Wheel centre for a small classroom robot. Datum: the wheel's middle plane on the axle, with z pointing away from the robot.

It goes on a steel D shaft, 3 mm across (2.95 at the smallest) and 2.5 mm over the flat. The flat starts at z = -5.6 and the shaft ends at z = 2.8, which must also set the wheel's depth. The 12 × 10 mm gearbox reaches out to z = -6.5, with a 3.9 mm round boss to z = -5.9.

A rubber tyre, 43 mm across and 19 mm wide with a 30 mm opening, is stretched over the outside. Its seat will copy your shape, 1 mm smaller in diameter. Stay within its width.

A held wheel sees the motor's full 0.13 N m, and the floor pushes with 2.4 N. Some customers aim an optical sensor at the wheel's inner side and want a mark at least every 15 mm of travel. Fitted by hand, without glue. 2,000 a year.

The torque sets the boss. I make it 9.5 mm long, from z = -5.4, so that it clears the gearbox's round boss by 0.5 mm and uses the shaft's flat over 7.2 mm. At 130 N mm the flat's edge sees 3 × 130/(1.12² × 7.2) = 43 MPa. ABS bears about 65 MPa in compression, so injection-moulded ABS will do.

The D bore is 0.02 mm under the shaft. A slit opposite the flat turns the boss into a spring collar, and two long ribs beside it press even a 2.95 mm shaft against the flat. A shoulder at z = 2.8 sets the depth.

Outside, a 1.2 mm flange of 35 mm diameter carries twelve ribs on each side. They key the tyre, and their bevelled ends lead it on. The mould parts at this flange and needs no slides.

Twelve teeth face the robot: 135/12 = 11.3 mm of travel each. Inside them, 21.6 mm clears the gearbox's 15.6 mm diagonal.

CAD program (build123d, mm):

```python
"""Hub."""

from math import radians, tan
from build123d import *

DRAFT = 0.6  # degrees, on moulded walls
LEAN = tan(radians(DRAFT))
LEAD = 0.3  # lead-in chamfers
TYRE_BORE = 30
RIM_ID, RIM_OD = 21.6, 26.7
TOOTH_W, TOOTH_DRAFT = 3.4, 3  # twelve teeth for an optional encoder
HUB_D, HUB_W, RIM_W, HUB_FLOOR, FLANGE_T = 35, 13.4, 8.2, 1.8, 1.2
RIBS, RIB_W, RIB_L, RIB_R, RIB_BEVEL = 12, 4.2, 6, 1.4, 1  # a row each side of the flange, staggered
BOSS_D, BOSS_H, BOSS_FILLET = 7.4, 9.5, 1  # long enough to bear on 7.2 mm of the shaft's flat
SLIT_W, SLIT_REACH = 1.2, 7.5  # makes the boss a spring collar
BORE_GRIP, BORE_ENTRY, VENT_D = 0.02, 0.7, 1.6  # the D bore is so much under the shaft, across and over the flat, all along behind its lead-in
CRUSH, CRUSH_W, CRUSH_RAMP, CRUSH_LEAD, CRUSH_SPREAD = 0.08, 0.6, 1, 6, 40  # two long ribs beside the slit hold even the smallest shaft, 2.95, against the flat
SHAFT_D, SHAFT_FLAT, SHAFT_L = 3, 2.5, 9.3
TRACK = 103
FACE_Y = 45  # the gearboxes' faceplates
SHAFT_STOP_Z = FACE_Y + SHAFT_L - TRACK / 2  # the shoulder in the hub's bore, which meets the shaft's end and sets the wheel's depth
SIDES = (1, -1)


def hub_rim(outside):
    """The hub's flange with its two rows of ribs, solid to the axis: the shape that the tyre grips."""
    r, ring, z, flange = outside / 2, RIM_OD / 2, RIM_W / 2, FLANGE_T / 2
    lean = z * LEAN
    with BuildPart() as rim:
        for side, stagger in ((1, 180 / RIBS), (-1, 0)):
            with BuildSketch(Plane.XY.offset(side * flange)):
                with PolarLocations(r - 2 * lean - RIB_L / 2, RIBS, stagger):
                    RectangleRounded(RIB_L, RIB_W, RIB_R)
            extrude(amount=side * (z - flange), taper=DRAFT)
        with BuildSketch(Plane.XZ):  # bevels that lead the tyre on
            for side in SIDES:
                Polygon(*[(TYRE_BORE / 2, side * z), (r, side * (z - RIB_BEVEL)), (r, side * z)][::side], align=None)
        revolve(axis=Axis.Z, mode=Mode.SUBTRACT)
        with BuildSketch(Plane.XZ):  # ring and flange
            Polygon((0, -z), (ring, -z), (ring + lean, -flange), (r, -flange), (r - lean / 2, flange), (ring + lean, flange), (ring, z), (0, z), align=None)
        revolve(axis=Axis.Z)
    return rim.part


z, lean = RIM_W / 2, RIM_W * LEAN
bore, flat, mouth, rim = SHAFT_D - BORE_GRIP, SHAFT_FLAT - SHAFT_D / 2 - BORE_GRIP / 2, z - BOSS_H, hub_rim(HUB_D)
with BuildPart() as hub:
    add(rim)
    with BuildSketch(Plane.XY.offset(z)):  # outer face
        Circle(RIM_OD / 2)
    extrude(amount=HUB_FLOOR, taper=TOOTH_DRAFT)
    with BuildSketch(Plane.XZ) as room:  # room for the gearbox
        Polygon((0, -z), (RIM_ID / 2, -z), (RIM_ID / 2 - lean, z), (0, z), align=None)
        fillet(room.vertices().group_by(Axis.Y)[-1].sort_by(Axis.X)[-1], BOSS_FILLET)
    revolve(axis=Axis.Z, mode=Mode.SUBTRACT)
    with BuildSketch(Plane.XY.offset(z)):  # boss
        Circle(BOSS_D / 2 + lean)
    extrude(amount=-BOSS_H, taper=DRAFT)
    fillet(hub.edges(Select.LAST).filter_by(GeomType.CIRCLE).sort_by(Axis.Z)[-1], BOSS_FILLET)
    with BuildSketch(Plane.XY.offset(-z)):  # encoder teeth
        with PolarLocations((RIM_ID + RIM_OD) / 4, RIBS):
            Rectangle((RIM_OD - RIM_ID) / 2 - 2 * lean, TOOTH_W)
    extrude(amount=-(HUB_W - RIM_W - HUB_FLOOR), taper=TOOTH_DRAFT)
    with BuildSketch(Plane.XY.offset(mouth + BORE_ENTRY)) as bore_section:  # D bore for the N20's 3 mm shaft, 2.5 over the flat, drawn as moulded
        Circle(bore / 2)
        with Locations((0, flat)):
            Rectangle(bore, bore, align=(Align.CENTER, Align.MIN), mode=Mode.SUBTRACT)
    extrude(amount=SHAFT_STOP_Z - mouth - BORE_ENTRY, mode=Mode.SUBTRACT)
    with BuildSketch(Plane.XY.offset(mouth)):  # lead-in, which also clocks the flat
        offset(bore_section.sketch_local, LEAD, kind=Kind.INTERSECTION)
    with BuildSketch(Plane.XY.offset(mouth + BORE_ENTRY)):
        add(bore_section.sketch_local)
    loft(mode=Mode.SUBTRACT)
    with BuildSketch(Plane.XY.offset(mouth + BORE_ENTRY + CRUSH_RAMP)) as crush_ribs:  # drawn as moulded
        for side in SIDES:
            with PolarLocations(bore / 2 - CRUSH + CRUSH_W / 2, 1, side * CRUSH_SPREAD - 90):
                RegularPolygon(CRUSH_W / 2, 4)
    extrude(amount=SHAFT_STOP_Z - mouth - BORE_ENTRY - CRUSH_RAMP)
    extrude(crush_ribs.sketch, -CRUSH_RAMP, taper=CRUSH_LEAD)
    with BuildSketch(Plane.XY.offset(SHAFT_STOP_Z)):  # vent through the shoulder
        Circle(VENT_D / 2)
    extrude(amount=z + HUB_FLOOR - SHAFT_STOP_Z, taper=DRAFT, mode=Mode.SUBTRACT)
    with BuildSketch(Plane.XY.offset(mouth)):  # slit, opposite the flat
        with Locations((0, -SLIT_REACH / 2)):
            Rectangle(SLIT_W, SLIT_REACH)
    extrude(amount=BOSS_H + HUB_FLOOR, taper=DRAFT, mode=Mode.SUBTRACT)

result = hub.part
```
